To set belt tension in a linear slide, a sliding holder must carry the return pulley, 49 mm in diameter and 35.5 mm wide, on a fixed 12 mm axle and hold it against 3,100 N of belt pull. From the pulley's axis, the base's track lies 39 mm below, 64 mm wide and 3 mm deep, with M6 threads for clamping at 48 and 72 mm toward the drive, 25 mm either side of the centre; the end plate stands 40 mm behind the axis, and two M6 pulling screws come through it at axis height, also 25 mm off centre. The pulley must be adjustable by 4 mm either way, with the clamping screws reached from above, and the yearly quantity is 600.

The belt pulls at axle height and so do the two screws, so adjusting does not tip the holder. The body is milled from one piece of 6061-T6, and the axle hole is cut through both cheeks in line.

It is 63 mm wide and runs in the 64 mm track. The cheeks stand 37 mm apart, which leaves 0.75 mm beside the pulley, and each is 13 mm thick. That gives the M6 pulling screws room for threads 20 mm deep.

A 12 mm foot reaches 86 mm forward, out from under the pulley, so the clamping screws are free from above. Their four slots allow 4 mm each way. The back ends 34 mm behind the axis, 6 mm from the end plate, so 2 mm remains at full tension. Between foot and flanges there is 2.5 mm.

CAD program (build123d, mm):

```python
"""Tension fork."""

from build123d import *

BOTH = (-1, 1)
EDGE = 0.5  # chamfer on the outlines of milled pieces
LEAD_IN = 0.4  # chamfer at the mouth of the axle hole
PITCH = {3: 0.5, 4: 0.7, 5: 0.8, 6: 1.0}  # ISO metric coarse threads
CLEAR = {3: 3.4, 4: 4.5, 5: 5.5, 6: 6.6}
RUN_OUT = 3  # pitches of core hole under a blind thread
FLOOR_Z = 30
AXIS_Z = 69
ROOM_Y = 18.5  # half the gap between the cheeks
AXLE_HOLE = 12
FORK_W, FORK_BACK, CHEEK_FRONT, FORK_FRONT, CHEEK_TOP, FOOT_T = 63, -34, 15, 86, 15, 12
FORK_UNDER = FLOOR_Z - AXIS_Z
CHEEK_Y = (FORK_W / 2 + ROOM_Y) / 2
FORK_SLOTS = [(x, s * CHEEK_Y) for x in (48, 72) for s in BOTH]
TAKE_UP = 4
JACK_THREAD = 20
JACK_SCREWS = [(s * CHEEK_Y, AXIS_Z) for s in BOTH]
FRONT = (1, 0, 0)
BACK = (-1, 0, 0)
FAR = (0, 1, 0)
NEAR = (0, -1, 0)
SUNK = (Align.CENTER, Align.CENTER, Align.MAX)


def at(point, way):
    """A place whose Z axis points out of the work, along way."""
    return Plane(point, x_dir=FAR if way[0] else FRONT, z_dir=way).location


def outline(corners, plane=Plane.XY):
    """A sketch from corners (u, v) or (u, v, radius)."""
    with BuildSketch() as sketch:
        with BuildLine():
            Polyline([c[:2] for c in corners], close=True)
        make_face()
        for radius in {c[2] for c in corners if len(c) > 2}:
            spots = [Vector(*c[:2]) for c in corners if c[2:] == (radius,)]
            fillet([v for v in sketch.vertices() if any((Vector(v) - p).length < 1e-6 for p in spots)], radius)
    return plane * sketch.sketch


def drill(places, d, depth, sink=0):
    with Locations(*places):
        Cylinder(d / 2, depth, align=SUNK, mode=Mode.SUBTRACT)
        if sink:
            Cone(d / 2, sink / 2, (sink - d) / 2, align=SUNK, mode=Mode.SUBTRACT)


def tap_blind(places, d, depth, sink=0):
    drill(places, d - PITCH[d], depth + RUN_OUT * PITCH[d])
    drill(places, d, depth, sink)


foot_top = FORK_UNDER + FOOT_T
with BuildPart() as fork:
    side = [(FORK_BACK, FORK_UNDER), (FORK_FRONT, FORK_UNDER), (FORK_FRONT, foot_top), (CHEEK_FRONT, foot_top), (CHEEK_FRONT, CHEEK_TOP), (FORK_BACK, CHEEK_TOP)]
    extrude(outline(side, Plane.XZ), FORK_W / 2, both=True)
    with Locations((FORK_BACK, 0, foot_top)):
        Box(CHEEK_FRONT - FORK_BACK, 2 * ROOM_Y, CHEEK_TOP - foot_top, align=(Align.MIN, Align.CENTER, Align.MIN), mode=Mode.SUBTRACT)
    chamfer(fork.edges().group_by(Axis.Z)[0] + fork.edges().group_by(Axis.Z)[-1], EDGE)
    with BuildSketch(Plane.XY.offset(FORK_UNDER)):
        with Locations(*FORK_SLOTS):
            SlotCenterToCenter(2 * TAKE_UP, CLEAR[6])
    extrude(amount=FOOT_T, mode=Mode.SUBTRACT)
    drill([at((0, -FORK_W / 2, 0), NEAR)], AXLE_HOLE, FORK_W, AXLE_HOLE + 2 * LEAD_IN)
    tap_blind([at((FORK_BACK, y, z - AXIS_Z), BACK) for y, z in JACK_SCREWS], 6, JACK_THREAD)

result = fork.part
```
